This yoke carries a tilting camera under an outdoor quadcopter and takes the tilt servo's torque, up to 0.2 N m at stall; 500 a year. From the middle of the tilt axis, x to the left and y rearward, the camera's case is 34 mm wide, its rear corners and a screw head under it swing on radii of up to 24.7 mm through 100 degrees, and on the left its pivot boss reaches x = 23.4, where a 7.8 mm steel journal 4.2 mm long, with a 10 mm hexagon head, turns in the yoke. On the right the servo's horn, 3 mm thick at its hub, with an arm 4 mm wide and 1.5 mm thick against the cheek reaching 16 mm rearward, lies between x = -24 and -21 and is held by an M2 screw along the axis, and the mount behind has a flat face at y = 28.5 with M3 threads at x = ±8.

The yoke is a U in ASA, printed lying flat so that the layers run round both corners. Printed upright, the cheeks could split off between layers.

Cheeks and rear bar are 3 mm thick and 14 mm high. The bar's inside face is at y = 25.5, which leaves 0.8 mm to the swinging case. For that reason the M3 screws are countersunk flush.

The left cheek's inside is at x = 24, so the 4.2 mm journal has 0.6 mm of end play on each side. Its 8 mm bore is drilled after printing, since a printed hole is too rough to turn in.

The right cheek holds the horn still. Two ledges, 4.2 mm apart, grip its arm between 5 and 14 mm from the axis. At about 10 mm the stalled servo presses on them with 20 N, so the small M2 screw carries no torque.

The model, in CadQuery:

```python
"""Yoke."""

import cadquery as cq

M3_CLEAR = 3.4
HORN_REACH = 14
HORN_T = 1.5
YOKE_HALF, YOKE_T, YOKE_H, YOKE_BACK, YOKE_FRONT = 27, 3, 14, 28.5, -10
YOKE_SCREW_X = 8
SLEEVE_D = 8

inner, bar = YOKE_HALF - YOKE_T, YOKE_BACK - YOKE_T

body = (
    cq.Workplane("XY", origin=(0, (YOKE_BACK + YOKE_FRONT) / 2, 0))
    .box(2 * YOKE_HALF, YOKE_BACK - YOKE_FRONT, YOKE_H)
    .edges("|X and <Y")
    .fillet(6.5)
    .edges("|Z and >Y")
    .fillet(1.2)
)
opening = (
    cq.Workplane("XY", origin=(0, bar - 50 / 2, 0))
    .box(2 * inner, 50, 2 * YOKE_H)
    .edges("|Z")
    .fillet(2)
)

# two ledges key the servo horn's arm
ledges = (
    cq.Workplane("YZ", origin=(-inner, 0, 0))
    .pushPoints([((5 + HORN_REACH) / 2, s * (2.1 + 4.5) / 2) for s in (-1, 1)])
    .rect(HORN_REACH - 5, 4.5 - 2.1)
    .extrude(HORN_T)
)

horn_hole = cq.Workplane("YZ", origin=(-YOKE_HALF, 0, 0)).circle(2.4 / 2).extrude(YOKE_T)
sleeve_hole = cq.Workplane("YZ", origin=(inner, 0, 0)).circle(SLEEVE_D / 2).extrude(YOKE_T)

result = (
    body.cut(opening)
    .union(ledges)
    .cut(horn_hole)
    .cut(sleeve_hole)
    .copyWorkplane(cq.Workplane("XZ", origin=(0, bar, 0)))
    .pushPoints([(-YOKE_SCREW_X, 0), (YOKE_SCREW_X, 0)])
    .cskHole(M3_CLEAR, 2 * 3.36, 90, depth=YOKE_T)
)
```
